- Holds the motor-side bearing of a belt pulley inside its block. Datum: the block's shoulder, plus toward the motor.
- Block: 73 mm bore above the shoulder, 62 mm chamber below it. Four M3 threads in the shoulder on a 67 mm circle, at 25° and every 90° from the beam's direction.
- Bearing: 40 x 52 x 7 mm, from -6 to +1. It is fitted from the pulley's side and carries 375 N sideways.
- Pulley: a flange 60 mm across ends at -8.
- A 5 mm screw shank crosses the bore, its near side at +8.5 and its middle 23 mm above the axis.
- A coupling 30 mm across passes through the middle.
- Number: 600 a year.

The bearing sits partly below the shoulder, so a plain disc will not reach it. I give the disc a boss, 59 mm across, that hangs 6 mm into the chamber. It clears the chamber by 1.5 mm all round and the pulley's flange by 2 mm, and leaves a 3.5 mm wall round the bearing.

The seat is 52 mm and ends at a lip of 49 mm bore, which holds the outer ring from the motor's side and lets the coupling through. The load is small: 375 / (52 x 7) = 1 MPa.

The disc pilots at 72.96 mm in the 73 mm bore and is 8 mm thick, which stops 0.5 mm short of the crossing screw. The M3 heads stand higher than that, but at 25° they lie above and below the shank.

Rim, shoulder and seat are turned in one chucking from 6061-T6, so the bearing runs true to the pilot. A jig places the four holes.

The model, in CadQuery:

```python
"""Bearing carrier. Its boss reaches into the pulley's chamber, and holds the bearing round the coupling."""

import math
import cadquery as cq

LEAD_IN = 0.5  # chamfer of bores, spigots and shaft ends
FIT = 0.04  # play of a spigot, taken off its diameter
CLEAR = {3: 3.4, 4: 4.5, 5: 5.5, 6: 6.6}
PILOT_D = 73
CARRIER_Z, CARRIER_T, CARRIER_CIRCLE, CARRIER_TURN = 22.5, 8, 67, 25
CARRIER_BOSS = 59
CARRIER_BORE = 49
CLAW_BEARING = (40, 52, 7)
CLAW_BEARING_Z = 16.5


def polar(r, angle):
    return r * math.cos(math.radians(angle)), r * math.sin(math.radians(angle))


CARRIER_HOLES = [polar(CARRIER_CIRCLE / 2, CARRIER_TURN + 90 * k) for k in range(4)]


def turned(profile):
    """A round body about z, from the corners (diameter, z) of its half section."""
    return (
        cq.Workplane("XZ")
        .polyline([(d / 2, z) for d, z in profile])
        .close()
        .revolve(360, (0, 0), (0, 1))
    )


def carrier(middle):
    """A disc that pilots in the block's motor bore, z = 0 on its shoulder; middle runs from its outer face round to its inner one."""
    rim = PILOT_D - FIT
    return (
        turned([(rim - 2 * LEAD_IN, 0), (rim, LEAD_IN), (rim, CARRIER_T), *middle])
        .faces(">Z")
        .workplane(origin=(0, 0, 0))
        .pushPoints(CARRIER_HOLES)
        .hole(CLEAR[3])
    )


_, seat, wide = CLAW_BEARING
mouth = CLAW_BEARING_Z - CARRIER_Z

result = carrier([(CARRIER_BORE, CARRIER_T), (CARRIER_BORE, mouth + wide), (seat, mouth + wide), (seat, mouth + LEAD_IN), (seat + 2 * LEAD_IN, mouth),
                (CARRIER_BOSS - 2 * LEAD_IN, mouth), (CARRIER_BOSS, mouth + LEAD_IN), (CARRIER_BOSS, 0)])
```
